Two of these per chair, 4,000 a year, carry the seat boards of a child's chair between front leg and rear post. One part should serve both sides.

Measure from the front leg's flat and the underside of the seat. The post's flat is parallel, 238 mm behind. Leg and post are round, 34 mm across, and their flats are cut 1 mm deep: as tall as your shoulders, but only 11.5 mm wide. On one common centreline, 4 mm inward of the axes of leg and post, are two upright oval mortises, 10 mm wide and 24 deep: in the leg 22 mm tall, centred 40 mm down; in the post 40 mm tall, centred 23 mm down. Four 3.5 mm seat screws come down on that centreline, 40.7, 97.7, 154.7 and 205.3 mm from the leg's flat, and reach 24.5 mm below the seat. A round bar passes 69.5 mm below the seat.

Loads: 500 N from the seat, with 40 N m at the post and 15 N m at the leg when the sitter leans back.

The mortises settle the depth. The front one reaches 51 mm below the seat, so a rail 52 mm deep covers both tenons and keeps clear of the bar below. It is 20 mm thick, which leaves a shoulder of 5 mm on each side of the tenons. Only the outer one bears on the flats. On the inner side leg and post curve away and leave an open gap, from about 1.6 mm at the mortise to about 6 mm at the rail's face, so the tenons are reckoned to carry the moments alone.

It is beech, sawn from planed strip. The oval tenons are milled to 9.9 mm thick, with 0.1 mm of play for glue, and are 23 mm long in mortises of 24. The rear tenon has a section modulus of 2,250 mm³ and sees 18 MPa under 40 N m. The front one, with 600 mm³, sees 25 MPa under 15 N m. Beech breaks at about 105 MPa.

Four pilots, 2.5 mm across and 25 mm deep, are drilled in a jig. Tenons and pilots all lie in the middle of the thickness, so the same rail fits left and right.

CAD program (CadQuery, mm):

```python
"""Side rail.

The origin is the middle of the rail, with x toward the post and z up: the leg's flat is at x = -119, the underside of the seat at z = 26.
Names in _Z are heights above the chair's floor, names in _Y run back from the front legs' axes.
"""

from math import cos, radians, tan
import cadquery as cq

LEG_D = 34
LEG_H = 298
SIDE_PITCH = 270  # from a leg's axis to its post's, along the side rail
TOE = 2  # degrees that each side frame turns in toward the back
TENON_CHAMFER = 1  # leads in both tenons
LEG_JOINT = (22, 10, 23)  # side rail in the front leg
POST_JOINT = (40, 10, 23)  # side rail in the post, which takes the sitter's leaning
OVAL_PLAY = 0.1  # off the tenon
FLAT = 1  # depth of the flats that the shoulders of side rails, rear rail and back slats bear on
RAIL_R = 1
SIDE_RAIL_W = 20
SIDE_RAIL_H = 52
SIDE_RAIL_INSET = 4  # from the axes of leg and post, to lie under the screws
SIDE_RAIL_Z = LEG_H - SIDE_RAIL_H / 2
LEG_JOINT_Z = 258  # clears the chair's front rail and a seat screw, which both enter the leg above it
POST_JOINT_Z = 275
SLAT_PITCH = 57
FIRST_GAP_Y = 28
GAP_BOWS = (-6, 0, 0, 0)  # the first gap curves forward, the others are straight
GAP_Y = [FIRST_GAP_Y + k * SLAT_PITCH for k in range(len(GAP_BOWS))]
REAR_SCREW_Y = 221
SCREW_Y = [*(y + SLAT_PITCH / 2 for y in GAP_Y[:-1]), REAR_SCREW_Y]
PILOT_D = 2.5
PILOT_DEPTH = 25
SIDE_SPAN = SIDE_PITCH - LEG_D
SIDE_RAIL_SPAN = SIDE_SPAN + 2 * FLAT


def pilot_x(y):
    """Along the side rail from its middle, for a screw at y in the chair."""
    toe = radians(TOE)
    return y / cos(toe) + SIDE_RAIL_INSET * tan(toe) - SIDE_PITCH / 2


SIDE_RAIL_PILOTS = [(pilot_x(y), 0) for y in SCREW_Y]


def oval_tenon(end, z, joint):
    """The tenon at one end (-1, 1) of the side rail."""
    high, wide, long = joint
    return (
        cq.Workplane("YZ", origin=(end * SIDE_RAIL_SPAN / 2, 0, z))
        .slot2D(high - OVAL_PLAY, wide - OVAL_PLAY, 90)
        .extrude(end * long)
        .faces(">X" if end > 0 else "<X")
        .edges()
        .chamfer(TENON_CHAMFER)
    )


result = (
    cq.Workplane("XY")
    .box(SIDE_RAIL_SPAN, SIDE_RAIL_W, SIDE_RAIL_H)
    .edges("|X")
    .fillet(RAIL_R)
    .union(oval_tenon(-1, LEG_JOINT_Z - SIDE_RAIL_Z, LEG_JOINT))
    .union(oval_tenon(1, POST_JOINT_Z - SIDE_RAIL_Z, POST_JOINT))
    .faces(">Z")
    .workplane(origin=(0, 0, 0))
    .pushPoints(SIDE_RAIL_PILOTS)
    .hole(PILOT_D, PILOT_DEPTH)
)
```
